A robot's drive unit needs a removable cover over its front and top, against rain and thrown soil.

Datum: the axle's middle; x along the axle, y toward the robot's middle, z up.
- It lies on the edges of two 8 mm side plates, outer faces at x = ±75. The edges run through (y, z) = (-29, -32), (-36, -15), (-36, 11), (-26, 36), (-26, 82) and (90, 82). Its rear lies on the top of a back plate between them, at y = 80 to 88 and z = 82. All these edges get a film of non-setting sealant.
- M3 threads in those edges at x = ±71: on top at y = 0 and 66, on the front at z = -2, and on the lowest slope at (y, z) = (-32.6, -23.2), square to it.
- The floor's top is at z = -32, with a 3 mm foam strip along its front edge, to be squeezed to 2 mm.
- A 124 x 68 mm circuit board, with holes 116 x 60 mm apart centred on y = 12, must come within reach whenever the unit is opened. The motor below it reaches z = 56, and the motor's mounting plate z = 59.

Make two a year.

One folded sheet follows the whole edge, so there is no joint above the gears or the board. I take 1.5 mm 5052-H32, which folds to an inside radius of one thickness. Four bends give the lower slope, the front, the step back and the top. The part is 150 mm wide, flush with the side plates.

The lower edge squeezes the foam strip on the floor. It is cut square to the slope, so its inner corner stops 2 mm above the floor and its outer corner 1.5 mm. That is 0.5 mm deeper than asked, and presses the 3 mm strip to half its height there, which soft foam takes. Still, it misses the 2 mm: the slope must end 0.6 mm sooner, which puts the outer corner 2 mm above the floor and the inner one 2.6 mm, both still in the foam. Eight 3.4 mm holes match the M3 threads.

The board hangs under the top on four pressed standoffs, in 4.2 mm holes at x = ±58, y = -18 and 42. It then comes away with the cover and can be unplugged beside the unit. Standoffs 8 mm long put its underside at about z = 74, which leaves 18 mm above the motor and 15 mm above its plate for plugs and leads.

Laser and brake need no special tool, which suits two pieces.

The part in build123d (millimetres):

```python
"""Hood."""

import math
from collections import namedtuple
from functools import cache
from build123d import *

PLATE = 8
SKIN = 1.5
MOUTH = 0.3
PITCH = {2.5: 0.45, 3: 0.5, 4: 0.7, 5: 0.8, 6: 1, 10: 1.5, 12: 1, 16: 1.5}
CLEAR = {2.5: 2.9, 3: 3.4, 4: 4.5, 5: 5.5}
STANDOFF_HOLE = 4.2
BOARD_INSET = 4
MODULE_HALF, MODULE_FLOOR, MODULE_TOP, MODULE_FACE, MODULE_BACK = 75, -32, 82, -36, 90
MODULE_IN = MODULE_HALF - PLATE
MODULE_PROFILE = [(-29, MODULE_FLOOR), (MODULE_FACE, -15), (MODULE_FACE, 11), (-26, 36), (-26, MODULE_TOP), (MODULE_BACK, MODULE_TOP)]
HOOD_SCREW_Y = (0, 66)
HOOD_FACE_SCREW_Z = -2
AXLE_BOARD, AXLE_BOARD_AT = (124, 68), (0, 12)
X, Y, Z = Vector(1, 0, 0), Vector(0, 1, 0), Vector(0, 0, 1)
BOTH = (1, -1)
UP = (Align.CENTER, Align.CENTER, Align.MIN)
Bore = namedtuple("Bore", "kind d at along depth thread")


def drilled(d, at, along, depth):
    return Bore("drill", d, Vector(at), Vector(along), depth, None)


def core_of(d):
    return round(d - PITCH[d], 2)


def bore_out(holes):
    for hole in holes:
        with Locations(Plane(hole.at, z_dir=hole.along).location):
            Cylinder(hole.d / 2, hole.thread or hole.depth, align=UP, mode=Mode.SUBTRACT)
            if hole.kind in ("ream", "blind"):
                Cone(hole.d / 2 + MOUTH, hole.d / 2, MOUTH, align=UP, mode=Mode.SUBTRACT)
            if hole.kind == "blind":
                with Locations((0, 0, hole.depth)):
                    Cone(hole.d / 2, 0, hole.d / 2 / math.tan(math.radians(59)), align=UP, mode=Mode.SUBTRACT)
            if hole.kind == "ream":
                with Locations((0, 0, hole.depth - MOUTH)):
                    Cone(hole.d / 2, hole.d / 2 + MOUTH, MOUTH, align=UP, mode=Mode.SUBTRACT)
            if hole.thread:
                r = core_of(hole.d) / 2
                Cylinder(r, hole.depth, align=UP, mode=Mode.SUBTRACT)
                with Locations((0, 0, hole.depth)):
                    Cone(r, 0, r / math.tan(math.radians(59)), align=UP, mode=Mode.SUBTRACT)


def corners(x, y, about=(0, 0)):
    return [(about[0] + i * x, about[1] + j * y) for i in BOTH for j in BOTH]


def board_holes(size, about=(0, 0)):
    return corners(size[0] / 2 - BOARD_INSET, size[1] / 2 - BOARD_INSET, about)


def outline(points, mode=Mode.ADD):
    """A closed outline in the open sketch; a third number is that corner's radius."""
    face = Face(Wire.make_polygon([p[:2] for p in points]))
    for x, y, *radius in points:
        if radius and radius[0]:
            face = face.fillet_2d(radius[0], [face.vertices().sort_by_distance((x, y, 0))[0]])
    add(face, mode=mode)


def bent_section(points, thick):
    """The section of a bent sheet that lies to the left of the points; the inside radius is one thickness."""
    points = [Vector(p) for p in points]
    ways = [(b - a).normalized() for a, b in zip(points, points[1:])]
    near, far = [], []
    for p, a, b in zip(points, [ways[0], *ways], [*ways, ways[-1]]):
        q, turn = p + Z.cross(a + b) * (thick / (1 + a.dot(b))), a.cross(b).Z
        radii = (0, 0) if abs(turn) < 1e-9 else (2 * thick, thick) if turn > 0 else (thick, 2 * thick)
        near.append((p.X, p.Y, radii[0]))
        far.append((q.X, q.Y, radii[1]))
    outline(near + far[::-1])


def on_chin(share):
    """A point (y, z) that far up the module's lower slope, and the way out of the slope."""
    foot, knee = (Vector(0, *p) for p in MODULE_PROFILE[:2])
    return foot + (knee - foot) * share, X.cross(knee - foot).normalized()


CHIN_SCREW, HOOD_FOOT = 0.52, 0.12


@cache
def make_hood():
    (foot, _), (chin, out) = on_chin(HOOD_FOOT), on_chin(CHIN_SCREW)
    with BuildPart() as hood:
        with BuildSketch(Plane.YZ):
            bent_section([(foot.Y, foot.Z), *MODULE_PROFILE[1:]], SKIN)
        extrude(amount=MODULE_HALF, both=True)
        with BuildSketch(Plane.XY.offset(MODULE_TOP)):
            with Locations(*[(s * (MODULE_IN + PLATE / 2), y) for s in BOTH for y in HOOD_SCREW_Y]):
                Circle(CLEAR[3] / 2)
            with Locations(*board_holes(AXLE_BOARD, AXLE_BOARD_AT)):
                Circle(STANDOFF_HOLE / 2)
        extrude(amount=SKIN, mode=Mode.SUBTRACT)
        bore_out([drilled(CLEAR[3], at + X * s * (MODULE_IN + PLATE / 2), way, SKIN) for s in BOTH for at, way in ((Vector(0, MODULE_FACE, HOOD_FACE_SCREW_Z), -Y), (chin, out))])
    return hood.part


result = make_hood()
```
